Fingers tighten a steel M8 screw that locks a clamp to a stand; the screw needs a grip that is permanently part of it.
1. Measured up from the grip's underside, the screw has a plain 8 mm shank to 4 mm, then a hexagon 8.5 mm across flats to 9.5 mm.
2. The underside may land on a metal collar 12.5 mm across.
3. Users apply up to 1 N m with finger and thumb, and no finger should need more than 45 N.
4. The grip can't loosen, turn or pull off, and no separate fastener or press is available.
5. Wet hands, water, detergent and 70% ethanol, at 5 to 40 °C.
6. Production is 30,000 a year.

With no fastener or press allowed, the grip is moulded round the screw's hexagon. PA6 is tough enough for thin walls and bears the cleaning.

Two round wings span 34 mm. Pressed 13 mm from the axis, each needs 1,000 / 26 = 38 N for 1 N m, under the 45 N limit. Scallops of 7 mm radius run from hub to wing and give the fingertips a place.

The hub is 12.5 mm across, the same as the collar below. Round the hexagon's corners it leaves about 1.2 mm of plastic, and 2 mm covers the top. Plastic under the corners stops the knob from pulling off.

Solid wings would cool slowly and sink, so they are cored from below to walls of about 1.8 mm. The outside and the pockets have 1 degree of draft, and the top edge is rounded by 0.5 mm. The thin plastic at the hexagon's corners is the place to test in torque.

The model, in build123d:

```python
"""Wing knob."""

from build123d import *

LEAST_DRAFT = 1
UP = (Align.CENTER, Align.CENTER, Align.MIN)
SCREW_D = 8
KNOB_H = 11.5
KNOB_SPAN = 34
KNOB_HUB_D = 12.5
WING_D = 7.6
SCALLOP_R = 7
KNOB_WALL = 1.8  # the wings are cored from below
SCREW_L, NECK_L, HEAD_AF, HEAD_H, POINT = 27, 4, 8.5, 5.5, 0.8  # the screw's length and head


def make_clamp_screw():
    """Its origin lies in the knob's underside; the hexagon takes the knob's torque."""
    with BuildPart() as screw:
        with Locations((0, 0, -SCREW_L)):
            Cylinder(SCREW_D / 2, SCREW_L + NECK_L, align=UP)
        chamfer(screw.edges().sort_by(Axis.Z)[0], POINT)
        with BuildSketch(Plane.XY.offset(NECK_L)):
            RegularPolygon(HEAD_AF / 2, 6, major_radius=False)
        extrude(amount=HEAD_H)
    return screw.part


def knob_plan():
    """A round hub and two round wings, with scallops that touch both."""
    tip, wing, hub = Vector((KNOB_SPAN - WING_D) / 2, 0), WING_D / 2 + SCALLOP_R, KNOB_HUB_D / 2 + SCALLOP_R
    x = (tip.X**2 + hub**2 - wing**2) / (2 * tip.X)
    scallop = Vector(x, (hub**2 - x**2) ** 0.5)
    on_hub, on_wing = scallop * (1 - SCALLOP_R / hub), scallop + (tip - scallop) * (SCALLOP_R / wing)
    with BuildSketch() as plan:
        with BuildLine():
            Polyline((0, KNOB_HUB_D / 2), (0, 0), (KNOB_SPAN / 2, 0))
            RadiusArc((KNOB_SPAN / 2, 0), on_wing, -WING_D / 2)
            RadiusArc(on_wing, on_hub, SCALLOP_R)
            RadiusArc(on_hub, (0, KNOB_HUB_D / 2), -KNOB_HUB_D / 2)
        make_face()
        mirror(about=Plane.XZ)
        mirror(about=Plane.YZ)
    return plan.sketch


def knob_pockets():
    with BuildPart() as pockets:
        with BuildSketch() as plan:
            add(knob_plan())
            offset(amount=-KNOB_WALL)
            split(bisect_by=Plane.YZ.offset(KNOB_HUB_D / 2))
            fillet(plan.vertices().group_by(Axis.X)[0], 0.8)
        extrude(amount=KNOB_H - KNOB_WALL)
        draft(pockets.faces().filter_by(Plane.XY, reverse=True), Plane.XY, LEAST_DRAFT)
        fillet(pockets.edges().group_by(Axis.Z)[-1], 0.5)
        mirror(about=Plane.YZ)
    return pockets.part


with BuildPart() as knob:
    extrude(knob_plan(), KNOB_H, taper=LEAST_DRAFT)
    fillet(knob.edges().group_by(Axis.Z)[-1], 0.5)
    add([knob_pockets(), make_clamp_screw()], mode=Mode.SUBTRACT)

result = knob.part
```
